In a belt drive, the idler pulley turns on two ball bearings held between the arms of an aluminium fork. This pin is their axle. Datum: the fork's underside.

- Fork: 24 mm high, with an 8.00 mm reamed bore through both arms. Each arm is 4.6 mm thick, with a 14.85 mm gap between them. The pin goes in from the top.
- Bearings: two 688, bore 8 mm, 5 mm wide, centred 3.85 mm either side of the gap's middle; they must slide on by hand.
- The fork slides on a flat floor, which the pin may not touch. Nothing may stand above the fork.
- Belt load: 70 N at rest, up to 264 N at peak drive.
- The pin must stay put without a further part. 800 a year.

The pin has to slip through two bearings and yet hold itself in the fork, so it has two diameters. Most of its length is 7.98 mm, an easy fit in the bearings. The last 3.5 mm is 8.03 mm and presses into the upper arm with 0.03 mm of interference. A 0.5 mm cone leads into the tight part, and a 0.5 mm chamfer helps the front end find each bore.

At 23.5 mm it is half a millimetre shorter than the fork. Flush at the top, it ends 0.5 mm above the sliding floor.

Strength doesn't decide the diameter; the bearings do. At peak drive each bearing presses with 132 N, 5.9 mm from the middle of its arm: 132 × 5.9 / 50 mm³ = 16 MPa.

It is turned from stainless 303, which cuts freely and doesn't rust, and parted off in the same chucking, so both diameters run true.

CAD program (CadQuery, mm):

```python
"""Idler pin. Its lower end is z = 0, 0.5 mm above the fork's underside.
FLOOR_T and FORK_TOP are the fork's underside and top, counted from 6 mm below that underside."""

import cadquery as cq

FLOOR_T = 6
LEAD_IN = 0.5
FORK_TOP = 30
IDLER_BORE = 8

IDLER_PIN_L, IDLER_PIN_GRIP = FORK_TOP - FLOOR_T - 0.5, 4


def idler_pin_profile():
    """It slips through both bearings."""
    slip, tight, grip = (IDLER_BORE - 0.02) / 2, (IDLER_BORE + 0.03) / 2, IDLER_PIN_L - IDLER_PIN_GRIP
    return [(0, 0), (slip - LEAD_IN, 0), (slip, LEAD_IN), (slip, grip), (tight, grip + LEAD_IN), (tight, IDLER_PIN_L), (0, IDLER_PIN_L)]


result = cq.Workplane("XZ").polyline(idler_pin_profile()).close().revolve(360, (0, 0), (0, 1))
```
